Lowered from above, this part closes the top and sides of a microplate sealer's cabinet, which is 222 mm wide, 350 mm deep and 222.5 mm high, with its floor's top at 6 mm. In mm right of the middle seen from behind, forward of the rear face, and up from the bench, it meets M3 threads in both sides at 346 forward, 22 and 208 up, and at 60, 13.5; two 10.2 mm cup washers in the top at -87, 35 and 101, 48; a socket block that rises through the top from 73.5 to 98.5 across and from 308.5 forward, with M3 threads at 105, 316 and 336; a plate at the top's front edge from -100 to 55 across and from 342 forward; and an M4 earth stud on the left at 325, 25. A rear fan at 41.5 across, with an 88 mm bore and 36 mm hub, needs an air inlet; ethanol wipes it daily, and 80 are needed yearly.

One U of 1.5 mm 5052 aluminium covers the three sides without a seam. It is laser-cut, bent and powder coated. The earth stud is pressed into its 4 mm hole, and a patch of 12 mm round it on the inside is masked from the coat, which would insulate the earth joint. Each top corner is made by two 45 degree bends with an inside radius of 1.5 mm, which 5052 takes without cracking.

The cover is 223 mm wide inside and 226 mm outside. At the cabinet's own 222 mm it would jam, as the coat takes up to 0.1 mm from each side. The extra 1 mm leaves 0.4 mm a side after coating; the side screws draw the walls in.

The socket block and the front plate are already in place when the cover comes down. The two notches for them are open to the front edge and leave 0.5 mm at the sides.

Air enters by 24 slots in the left wall, near the front, so it crosses the cabinet to the fan at the right rear. Each is 50 x 4 mm, too narrow for a finger. Together they open 24 x 197 = 4700 mm², close to the 5060 mm² that the fan leaves round its hub.

The side holes are 3.8 mm for M3 screws. The 0.4 mm all round takes up small errors of the bends. The cup washers have holes of 10.5 mm.

The part in build123d (millimetres):

```python
"""Cover."""

from build123d import *

UP = (0, 0, 1)
FRONT = (0, 1, 0)
RIGHT = (1, 0, 0)
LEFT = (-1, 0, 0)
BELOW = (Align.CENTER, Align.CENTER, Align.MAX)
CUT = Mode.SUBTRACT


def grid(us, vs):
    return [(u, v) for u in us for v in vs]


CLEAR = {2.5: 2.9, 3: 3.4, 3.5: 3.9, 4: 4.5, 5: 5.5, 6: 6.6}
SINK = {3: 6.3, 3.5: 8.2, 4: 9.4, 5: 10.4, 6: 12.6}  # ISO 15065
CAB_W = 226  # outside the cover: its walls stand 0.5 mm off the cabinet, for the coat and some play
CAB_D = 350
CAB_H = 224
CORNER = 3
COVER_T = 1.5
BASE_T = 6
BULK_T = 8
CAB_X, CAB_TOP, BULK_Y = CAB_W / 2 - COVER_T, CAB_H - COVER_T, CAB_D - BULK_T
CUPS = [(-87, 35), (101, 48)]
SOCKET_NOTCH = (73, 99, 308)
SOCKET_SCREWS = grid([105], (316, 336))
COVER_EARTH = (325, 25)
CLEAT_Y = 60
CLEAT = (12, 30, 15)
COVER_HOLES = (22, 208)
TOP_X = (-100, 55)
TOP_NOTCH = (TOP_X[0] - 0.5, TOP_X[1] + 0.5)


def at(point, way=UP, x=None):
    """A place whose z points along way."""
    return Plane(point, x_dir=x or (FRONT if way in (LEFT, RIGHT) else RIGHT), z_dir=way).location


def on_x(x, points):
    return [(x, y, z) for y, z in points]


def on_z(z, points, about=(0, 0)):
    return [(x + about[0], y + about[1], z) for x, y in points]


def block(xs, ys, zs, mode=Mode.ADD):
    with Locations((min(xs), min(ys), min(zs))):
        Box(abs(xs[1] - xs[0]), abs(ys[1] - ys[0]), abs(zs[1] - zs[0]), align=Align.MIN, mode=mode)


def drill(points, way, d, depth, sink=0):
    """Holes into a face that looks along way."""
    with Locations(*[at(p, way) for p in points]):
        Cylinder(d / 2, depth, align=BELOW, mode=CUT)
        if sink:
            Cone(d / 2, sink / 2, (sink - d) / 2, align=BELOW, mode=CUT)


def countersink(points, way, m, depth):
    """In thin sheet the hole is wider, so that a land is left."""
    drill(points, way, max(CLEAR[m], round(SINK[m] - 1.4 * depth, 1)), depth, SINK[m])


def folded(corners, t, r):
    """Section of a bent sheet: its outside runs through the corners, anticlockwise."""
    points = [Vector(c) for c in corners]
    inward = [(b - a).normalized().rotate(Axis.Z, 90) for a, b in zip(points, points[1:])]
    inner = [p + (m + n) * (t / (1 + m.dot(n))) for p, m, n in zip(points, inward[:1] + inward, inward + inward[-1:])]
    with BuildSketch() as section:
        Polygon(*points, *inner[::-1], align=None)
        for bends, radius in ((inner[1:-1], r), (points[1:-1], r + t)):
            fillet([section.vertices().sort_by_distance(p)[0] for p in bends], radius)
    return section.sketch


COVER_SEATS = grid([BULK_Y + BULK_T / 2], COVER_HOLES) + [(CLEAT_Y, BASE_T + CLEAT[2] / 2)]

with BuildPart() as cover:
    with BuildSketch(Plane.XZ):
        half = [(CAB_W / 2, BASE_T), (CAB_W / 2, CAB_H - CORNER), (CAB_W / 2 - CORNER, CAB_H)]  # each corner takes two hits of the brake
        add(folded(half + [(-x, z) for x, z in half[::-1]], COVER_T, COVER_T))
    extrude(amount=-CAB_D)
    block(SOCKET_NOTCH[:2], (SOCKET_NOTCH[2], CAB_D), (CAB_TOP, CAB_H), CUT)
    block(TOP_NOTCH, (BULK_Y - 0.5, CAB_D), (CAB_TOP, CAB_H), CUT)
    with BuildSketch(Plane.YZ.offset(-CAB_X)):
        with Locations((260, 75)), GridLocations(9, 62, 12, 2):
            SlotOverall(50, 4, rotation=90)  # air inlet
    extrude(amount=-COVER_T, mode=CUT)
    drill(on_z(CAB_H, CUPS), UP, 10.5, COVER_T)
    countersink(on_z(CAB_H, SOCKET_SCREWS), UP, 3, COVER_T)
    drill(on_x(-CAB_W / 2, [COVER_EARTH]), LEFT, 4, COVER_T)
    for x, way in ((-CAB_W / 2, LEFT), (CAB_W / 2, RIGHT)):
        drill(on_x(x, COVER_SEATS), way, 3.8, COVER_T)

result = cover.part
```
